- A pair of rollers on a rail carriage rocks on a steel journal; this part bears the journal in an aluminium carrier.
- Journal: 13.93 mm diameter. Play about 0.07 mm.
- Datum: the roller block's flat shoulder, which rubs on this part. A retaining clip sits on the journal at 15.1 mm.
- Carrier: wall from 1.5 to 11.03 mm, with an 18 mm bore. In front of the wall is a pocket 23.28 mm wide.
- Motion: 3 degrees each way, slow, as the rail bends.
- Load: up to 500 N across the journal, acting 17 mm in front of the shoulder, and up to 620 N of thrust along it when the carriage climbs a wall.
- Grinding dust; greased only at assembly.
- 800 a year, replaceable singly.

The load acts ahead of the bearing, so length counts more than area. I use all 15 mm between shoulder and clip, which lets the bush stand 4 mm out of the carrier's thin wall. The bore's chamfers leave 14.2 mm of that to bear. The mean pressure is 500 / (14 x 14.2) = 2.5 MPa. The tilting load adds 500 x 24.5 x 6 / (14 x 14.2²) = 26 MPa at the edge. Phosphor bronze takes that at such slow rocking, even with little grease.

A 23 mm flange, 1.5 mm thick, takes the thrust and just fits the pocket. The body is 18.05 mm, a press fit in the 18 mm bore, and can be pressed out again. The bore is chamfered at both ends to lead the journal in. It is turned to 14.03 mm, because the press fit's 0.05 mm closes it by about 0.03 mm. That leaves the journal its 0.07 mm of play, where a 14 mm bore would leave only 0.04 mm. Outside and bore are turned in one chucking, so they run true to each other and to the flange.

The model, in CadQuery:

```python
"""Journal bush."""

import cadquery as cq

JOURNAL_D, JOURNAL_L, BUSH_D, BUSH_FLANGE_D, BUSH_FLANGE = 14, 15, 18, 23, 1.5
BUSH_SQUEEZE = 0.03  # the press fit closes the bore by this much


def make_journal_bush():
    """Its flange takes the roller block's thrust"""
    bore = JOURNAL_D + BUSH_SQUEEZE
    edge = 0.3
    return (
        cq.Workplane("XY")
        .circle(BUSH_FLANGE_D / 2)
        .extrude(BUSH_FLANGE)
        .edges("%CIRCLE")
        .chamfer(edge)
        .faces(">Z")
        .workplane()
        .circle((BUSH_D + 0.05) / 2)
        .extrude(JOURNAL_L - BUSH_FLANGE)
        .faces(">Z")
        .edges()
        .chamfer(edge)
        .faces(">Z")
        .workplane()
        .hole(bore)
        .faces("<Z or >Z")
        .edges(cq.selectors.RadiusNthSelector(0))
        .chamfer(0.8 / 2)
    )


result = make_journal_bush()
```
